A four-legged machine stand needs a tie low down across its front, and the same across its back: 3,000 a year. The face leans 6 degrees from vertical. Measure down the face from the stand's top, and sideways from its centre line.

The tie lies against the inside of the two legs, whose walls are 1.9 mm thick. M8 carriage bolts come through from outside at 291.1 mm each side, 355 down, and 294.6 mm each side, 388 down. Their square necks are 3 mm long. The buyer tightens the nuts from inside with a hand spanner.

The legs' corner lines are 325.5 mm out at 340 down and spread with the 6 degree splay. Keep 4 mm inside them, because the end ties meet there. The tie stops the feet spreading, about 50 N at each leg, and must not flap or bend when knocked.

The pull is small, so stiffness against knocks decides the shape. A flat strip 69 mm high in 1.9 mm sheet would bend easily over nearly 600 mm. I fold its top edge inward into a lip about 12 mm deep, which makes it some twenty times stiffer sideways. The bend is 84 degrees, so the lip lies level although the face leans.

The lip is 524 mm long and stops 29 mm short of the upper bolts. A spanner can then swing above the nuts.

The ends follow the splay and stay 8 mm inside the corner lines. The bolts' 3 mm necks pass right through the leg and 1.1 mm into this piece, so its four holes are square too, at 8.8 mm.

It is DC01 steel, laser-cut, bent once and painted.

The model, in CadQuery:

```python
"""Long lower brace."""

from math import cos, radians, sin
import cadquery as cq

BOTH = (1, -1)
SHEET = 1.9
RADIUS = 2  # inside the bends
HALF_L = 290
SPLAY = 6
LEAN = sin(radians(SPLAY))
LOW_BOLTS = [(36, 355), (36, 388)]
LOW_BRACE = (340, 409)
BRACE_INSET = 8

SIDE = cq.Plane(origin=(0, 0, 0), xDir=(1, 0, 0), normal=(0, -cos(radians(SPLAY)), LEAN))


def on_leg(inset, down, half=0):
    return inset - down * LEAN - half, -down


def on_face(half, places):
    return [(side * u, v) for side in BOTH for u, v in (on_leg(*place, half) for place in places)]


def make_brace(half, top, bottom, bolts, lip_half, lip):
    inside = cq.Plane(SIDE.toWorldCoords((0, 0, -2 * SHEET)), SIDE.xDir, SIDE.zDir)

    # Sloping wall, with its lower corners rounded
    (u0, v0), (u1, v1) = on_leg(BRACE_INSET, top, half), on_leg(BRACE_INSET, bottom, half)
    wall = (
        cq.Workplane(inside)
        .polyline([(u0, v0), (u1, v1), (-u1, v1), (-u0, v0)])
        .close()
        .extrude(SHEET)
        .edges(cq.selectors.ParallelDirSelector(inside.zDir))
        .edges("<Z")
        .fillet(6)
    )

    # Holes for the necks of carriage bolts
    necks = (
        cq.Workplane(inside)
        .pushPoints(on_face(half, bolts))
        .rect(8 + 0.8, 8 + 0.8)
        .extrude(SHEET)
    )

    # Bend and level lip along the top edge, drawn in section
    centre = inside.toWorldCoords((0, -top, -RADIUS))

    def on_bend(r, angle):
        return centre.y + r * cos(radians(angle)), centre.z + r * sin(radians(angle))

    outer = RADIUS + SHEET
    start, middle = 180 - SPLAY, 90 + (90 - SPLAY) / 2
    flange = (
        cq.Workplane("YZ")
        .moveTo(*on_bend(RADIUS, start))
        .lineTo(*on_bend(outer, start))
        .threePointArc(on_bend(outer, middle), on_bend(outer, 90))
        .line(lip, 0)
        .line(0, -SHEET)
        .line(-lip, 0)
        .threePointArc(on_bend(RADIUS, middle), on_bend(RADIUS, start))
        .close()
        .extrude(lip_half, both=True)
    )

    return wall.cut(necks).union(flange)


result = make_brace(HALF_L, *LOW_BRACE, LOW_BOLTS, HALF_L - 28, 9)
```
